- Clamps a soft port insert onto a flask neck, turns freely round it while loose, and lifts it off when undone.
- Heights are from the neck's rim, cap closed.
- Neck: GL45 to DIN 168. Cap thread 45.3 across its roots, 42.6 across its crests, pitch 4, right hand. Rim 42 across; shoulder 24 below.
- Insert: flange from 0 to 3 above the rim, 40.6 across up to 1.1, then stepping out to 42.0 by 1.6.  Its ports rise above the flange inside a 32 circle.
- Closing: 1.9 N m by gloved hand, giving about 150 N of clamp force.
- No more than 60 across.
- Gamma sterilised, wiped with 70% ethanol, used at 4 to 40 °C.
- 20,000 a year.

The ring has to hold the insert captive yet spin round it. A bead 41 across, 0.8 above the rim, reaches 0.5 a side under the flange, and the groove above it is 42.4, giving 0.2 of play a side.

I mould it in HDPE on an unscrewing core. The groove stays under the thread's 42.6 crests so that the core can pass them. The bead then strips off the core, stretching by 0.7 on 20.5, or 3.4%. Eighteen notches in the mouth stop the ring turning with the core.

The top flange is 2 thick with a 33 opening, 0.5 clear of the ports. With 150 N on it at a radius of 18.8, it bends at the groove with about 4 MPa, which is low for HDPE. The skirt ends 20 below the rim, 4 short of the shoulder. Outside are 44 ribs, 1 high at the foot and 0.5 at the top; closing takes about 73 N there. The widest place is 54.

CAD program (FreeCAD, mm):

```python
"""Screw ring, z up from its mouth; with the cap closed, the neck's rim is at z = 20."""

import FreeCAD as App
import Part
from FreeCAD import Vector
from math import radians, sin, tan

DRAFT = tan(radians(1))
RING_R, RING_H, OPENING_R, SHOULDER_R, SHOULDER_Z = 27, 25, 16.5, 22.5, 24.6
BAND_R, BAND_H, LEDGE_TOP, SKIRT_R = 26.2, 4.5, 6, 25.8
RIBS, RIB_W, RIB_H, RIB_END_W, RIB_END_H, RIB_TOP = 44, 2, 1, 1.7, 0.5, 23.3
GL45_D = 45.3
THREAD_FROM = 9.5
THREAD_TO = 19
CEILING = 23
MOUTH_LEAD = 0.8
BEAD_R, BEAD_Z, BEAD_LAND = 20.5, 20.8, 0.2  # keeps the insert captive, and stands above the neck's rim
GROOVE_R, GROOVE_Z = 21.2, 21.5  # narrower than the thread's crests (42.6 across), so that the core unscrews through them
NOTCHES, NOTCH_X, NOTCH_W, NOTCH_L, NOTCH_H = 18, 24.6, 1, 2.5, 0.8  # in the mouth; they hold the ring while its core unscrews

AXIS = Vector(0, 0, 1)


def rounded_wire(corners):
    """The closed wire around these (point, fillet radius) corners."""
    bends = []
    for i, (point, radius) in enumerate(corners):
        back = (corners[i - 1][0] - point).normalize()
        ahead = (corners[(i + 1) % len(corners)][0] - point).normalize()
        half = back.getAngle(ahead) / 2
        setback = radius / tan(half)
        middle = point + (back + ahead).normalize() * (radius / sin(half) - radius)
        bends.append((point + back * setback, middle, point + ahead * setback))
    edges = []
    for i, (start, middle, end) in enumerate(bends):
        if corners[i][1] > 0:
            edges.append(Part.Arc(start, middle, end).toShape())
        edges.append(Part.LineSegment(end, bends[(i + 1) % len(bends)][0]).toShape())
    return Part.Wire(edges)


def skirt_r(z):
    return SKIRT_R - (z - LEDGE_TOP) * DRAFT


mouth_r = GL45_D / 2 + THREAD_FROM * DRAFT

rib_sections = []
for z, height, width in ((LEDGE_TOP, RIB_H, RIB_W), (RIB_TOP, RIB_END_H, RIB_END_W)):
    outer = skirt_r(z) + height
    inner = outer - 2 * RIB_H
    rib_sections.append(rounded_wire([
        (Vector(inner, -width / 2, z), 0.4),
        (Vector(outer, -width / 2, z), 0.4),
        (Vector(outer, width / 2, z), 0.4),
        (Vector(inner, width / 2, z), 0.4),
    ]))
rib = Part.makeLoft(rib_sections, True)

# r, z, fillet radius
section = [
    (mouth_r + MOUTH_LEAD, 0, 0),
    (BAND_R - BAND_H * DRAFT, 0, 0.4),
    (BAND_R, BAND_H, 0),
    (RING_R, BAND_H, 0),
    (RING_R - 0.1, LEDGE_TOP, 0),
    (SKIRT_R, LEDGE_TOP, 0),
    (skirt_r(SHOULDER_Z), SHOULDER_Z, 0.8),
    (SHOULDER_R, RING_H, 0),
    (OPENING_R + 0.1, RING_H, 0.4),
    (OPENING_R, CEILING, 0),
    (GROOVE_R, CEILING, 0.4),
    (GROOVE_R, GROOVE_Z, 0),
    (BEAD_R, BEAD_Z + BEAD_LAND, 0),
    (BEAD_R, BEAD_Z, 0),
    (GL45_D / 2, THREAD_TO, 0),
    (GL45_D / 2, THREAD_FROM, 0),
    (mouth_r, MOUTH_LEAD, 0),
]
profile = Part.Face(rounded_wire([(Vector(r, 0, z), radius) for r, z, radius in section]))
ring = profile.revolve(Vector(), AXIS, 360)

ribs = [rib.rotated(Vector(), AXIS, i * 360 / RIBS) for i in range(RIBS)]
ring = ring.multiFuse(ribs).removeSplitter()

notch = Part.makeBox(NOTCH_W, NOTCH_L, NOTCH_H, Vector(NOTCH_X - NOTCH_W / 2, -NOTCH_L / 2, 0))
ring = ring.cut([notch.rotated(Vector(), AXIS, i * 360 / NOTCHES) for i in range(NOTCHES)])

result = ring
Part.show(result)
```
